- One half of a clamp that grips a bundle of welding lines, 44 mm across, on a robot arm.
- The clamp stands on a steel plate 5 mm thick with two M5 threads 60 mm apart. Screws may not stand out behind the plate.
- The bundle's centre should lie 30 to 40 mm off the plate, square to the line between the threads.
- The lines pull with up to 100 N in any direction as the arm moves.
- Users open the clamp often, with one key, to change lines.
- Weld spatter, dust, drips of cooling water.
- Each robot has five clamps, so 10,000 halves a year are needed.

At 10,000 a year it pays to make both halves the same piece, and to give it a section that needs no milling. I extrude the profile in 6063-T6 and saw it into 38 mm lengths. Aluminium doesn't rust where the coolant drips.

The profile is 76 mm wide and 34 high, with a bore of 22 mm radius, but only 21 mm deep, in its flat face and sloping shoulders. Two halves face to face put the bundle's centre 34 mm off the plate. Over the bore 13 mm of metal remains.

The missing millimetre makes the clamp grip. With a full half bore in each, the halves would meet at 44 mm, just the bundle's size, so nothing would squeeze the lines and they could slide when they pull lengthwise. With friction of 0.3 on both halves, holding 100 N takes about 170 N of squeeze between them. So the closed halves press the bundle from 44 mm down to 42. A round bore of 42 mm would have a mouth narrower than the bundle, which would catch on its edges and hold the halves up to 13 mm apart, where the screws don't reach the plate. With this bore they start 2 mm apart, and 3 mm of each screw is already in its thread. Before the die is made, a sample must be tried with a 100 N pull along the lines.

Drilling is the only other work. Each half has two 5.5 mm holes, 60 mm apart, with 10 mm counterbores that leave a land of 11 mm. In the upper half the screw heads rest on that land, 45 mm above the plate, so M5 × 50 screws end flush with the plate's back. In the lower half the counterbores stay empty, which is the price of using one piece twice. The holes pass 5 mm from the bore.

CAD program (CadQuery, mm):

```python
"""Clamp half, lying as the upper one. The origin is the bundle's centre, in the half's flat face, 34 mm off the plate, and z points away from the plate. Only CLAMP_SCREWS counts from the plate."""

import cadquery as cq

CLEARANCE = {3: 3.4, 4: 4.5, 5: 5.5, 6: 6.6, 8: 9, 10: 11, 12: 13.5, 16: 17.5}
COUNTERBORE = {5: 10, 6: 11, 8: 15, 10: 18, 12: 20, 16: 26}
CLAMP_BORE, CLAMP_W, CLAMP_H, CLAMP_T, CLAMP_BOLTS = 44, 76, 34, 38, 60
CLAMP_SQUEEZE = 2  # the closed halves press the bundle flatter by so much
EDGE_GAP = 0.005  # the nominal counterbores would touch the top face's edges; they stay so far clear


def pair(w):
    return [(-w / 2, 0), (w / 2, 0)]


# grip: what they clamp; sink: their counterbore
CLAMP_SCREWS = dict(size=5, grip=CLAMP_H + 11, sink=CLAMP_H - 11)
CLAMP_OUTLINE = [(-CLAMP_W / 2, 0), (CLAMP_W / 2, 0), (CLAMP_W / 2, 21), (25, CLAMP_H), (-25, CLAMP_H), (-CLAMP_W / 2, 21)]
HALF_GRIP = CLAMP_SCREWS["grip"] - CLAMP_H

bore = (
    cq.Workplane("XZ")
    .workplane(offset=-CLAMP_T / 2 - 1)
    .center(0, -CLAMP_SQUEEZE / 2)  # each half gives half of the squeeze
    .circle(CLAMP_BORE / 2)
    .extrude(CLAMP_T + 2)
)
sunk = (
    cq.Workplane("XY")
    .workplane(offset=HALF_GRIP)
    .pushPoints(pair(CLAMP_BOLTS))
    .circle(COUNTERBORE[CLAMP_SCREWS["size"]] / 2 - EDGE_GAP)
    .extrude(CLAMP_SCREWS["sink"] + 1)
)
clear = (
    cq.Workplane("XY")
    .workplane(offset=-1)
    .pushPoints(pair(CLAMP_BOLTS))
    .circle(CLEARANCE[CLAMP_SCREWS["size"]] / 2)
    .extrude(HALF_GRIP + 2)
)

half = (
    cq.Workplane("XZ")
    .workplane(offset=-CLAMP_T / 2)
    .polyline(CLAMP_OUTLINE)
    .close()
    .extrude(CLAMP_T)
    .cut(bore)
    .cut(sunk)
    .cut(clear)
)

result = half
```
